- Turns the camshaft that rocks a toy spider's legs, taking its drive round a right angle.
- Datum: the shoulder on the camshaft, on the shaft's axis; distances run toward the tail.
- Shaft end: 2.2 mm across with a flat 0.7 mm from the axis, 2.73 mm long from the shoulder.
- Driving pinion: axis crosses the shaft's at a right angle, 5.10 mm from the datum. 11 teeth, module 0.3, 20°, tip diameter 4.08, root diameter 2.73.
- Speeds: pinion 1,333 rpm, camshaft 444 rpm, both ways. Torque up to 0.5 mN m running, and 6.3 mN m when a child holds the legs and the motor stalls.
- Beside the pinion's teeth a larger wheel turns, its face 5.9 mm from the camshaft's axis.
- A fixed cap stands just in front of the datum plane and must keep the gear from backing out of mesh.
- Greased, indoors. 200,000 a year.

The speeds ask for 3:1, so 33 teeth. At that count the pinion's 0.94 mm tooth pitch falls at a radius of 4.95 mm. The teeth therefore run from 4.8 to 5.6 mm, and the 11.3 mm disc passes the larger wheel by 0.25 mm.

The tooth roots lie 2.93 mm from the shoulder, which leaves 0.13 mm to the pinion's tips. Teeth 0.68 mm high leave about the same at the pinion's own roots. Their roots widen outward, as the pitch does.

It is moulded in acetal, which runs quietly with a little grease. The running load is small: 0.5 mN m at 5 mm is 0.1 N. Held legs raise it to 6.3 mN m, or 1.3 N. On a single tooth, 0.56 mm thick at its root and 0.8 mm wide, that makes 21 MPa in bending, about a third of acetal's yield strength.

A 4.2 mm hub fills the length back to the shoulder, and its front face is what the cap holds. The flatted bore carries the torque, so a light push fit, 0.01 mm tight, is enough.

The part in CadQuery (millimetres):

```python
"""Crown gear. Its axis is z, which runs toward the tail; z = 0 is the plane of the tooth roots, and the datum lies at z = -2.93."""

import math
import cadquery as cq

CAM_Z = 12
CAM_FLAT, CAM_END_D = 0.7, 2.2  # the flat that drives the camshaft
BEARING_WALL = 1.3
REAR_BEARING_Y = 20
CROWN_ROOM = 0.85
CAM_SHOULDER = REAR_BEARING_Y + BEARING_WALL + CROWN_ROOM
MODULE = 0.3
SECOND_TEETH = (36, 11)
AXLE_TEETH = 33
CROWN_TEETH = 33
AXLE_Y = 32.5
WHEEL_D = 16
AXLE_Z = WHEEL_D / 2
PRESS = 0.01


def centres(pinion, wheel):
    return MODULE * (pinion + wheel) / 2


SECOND_Y = AXLE_Y - math.sqrt(centres(SECOND_TEETH[1], AXLE_TEETH) ** 2 - (CAM_Z - AXLE_Z) ** 2)
CROWN_Y, CROWN_DISC, CROWN_INNER, CROWN_OUTER, CROWN_TOOTH = SECOND_Y - 2.17, 1.2, 4.8, 5.6, 0.68  # y of the tooth roots


def d_section(d):
    y = (CAM_END_D - d) / 2 - CAM_FLAT
    x = math.sqrt((d / 2) ** 2 - y**2)
    return cq.Workplane("XY").moveTo(-x, y).threePointArc((0, d / 2), (x, y)).close()


def flank(r, root, tip):
    return cq.Wire.makePolygon(
        [cq.Vector(r, -root / 2, 0), cq.Vector(r, root / 2, 0), cq.Vector(r, tip / 2, CROWN_TOOTH), cq.Vector(r, -tip / 2, CROWN_TOOTH)],
        close=True,
    )


hub = CAM_SHOULDER - CROWN_Y
tooth = cq.Solid.makeLoft([flank(CROWN_INNER, 0.46, 0.16), flank(CROWN_OUTER, 0.66, 0.1)], True)
teeth = (
    cq.Workplane("XY")
    .polarArray(0, 180 / CROWN_TEETH, 360, CROWN_TEETH)
    .eachpoint(lambda loc: tooth.moved(loc))
)
crown = (
    cq.Workplane("XY")
    .circle(CROWN_OUTER + 0.05)
    .extrude(-CROWN_DISC)
    .union(cq.Workplane("XY").circle(4.2 / 2).extrude(hub))
    .union(teeth)
    .cut(d_section(CAM_END_D - PRESS).extrude(hub))
)

result = crown
```
